The loading door of a hot sealant tank turns on a steel rod, 16 mm in diameter, held between two lugs whose facing sides are 704 mm apart. This piece is the door's half of the hinge: it turns on the rod and is joined to the edge of a 3 mm steel door 700 mm wide. Door and sealant block together weigh 25 kg. The hinge gets hot, sticky and dusty, and nobody will grease it. One per machine, 150 a year.

One tube along the whole door stiffens the door's edge. The thinner rod sags away from it in the middle, so the 250 N bears near the tube's two ends, about 125 N at each. Even on 10 mm of length that is 125 / (16 x 10) = 0.8 MPa, so little that wear hardly matters on a door swung by hand. Stock tube of 21.3 x 2.3 mm in S235 has a 16.7 mm bore, so it runs on the rod with 0.7 mm of play and needs no reaming, provided that it is bought with the weld bead inside removed. That play also tolerates dirt and slight bending from the weld, where a close fit would bind. A wall 10% over size takes 0.46 mm of it, so the 16 mm rod is tried through each tube once it is sawn and deburred, and again once it is welded to the door.

Sawn to 702 mm, it leaves 1 mm at each lug, so the door cannot wander sideways. The 2.3 mm wall is close to the door's 3 mm sheet, which makes an even weld. The tube is painted with the door, as bare S235 would rust outdoors; its ends are plugged meanwhile, to keep the bore clear.

The part in CadQuery (millimetres):

```python
"""Hinge tube."""

import cadquery as cq

DOOR_WIDTH = 700
HINGE_TUBE = (21.3, 2.3)

size = HINGE_TUBE
length = DOOR_WIDTH + 2

result = (
    cq.Workplane("XY")
    .circle(size[0] / 2)
    .circle(size[0] / 2 - size[1])
    .extrude(length)
)
```
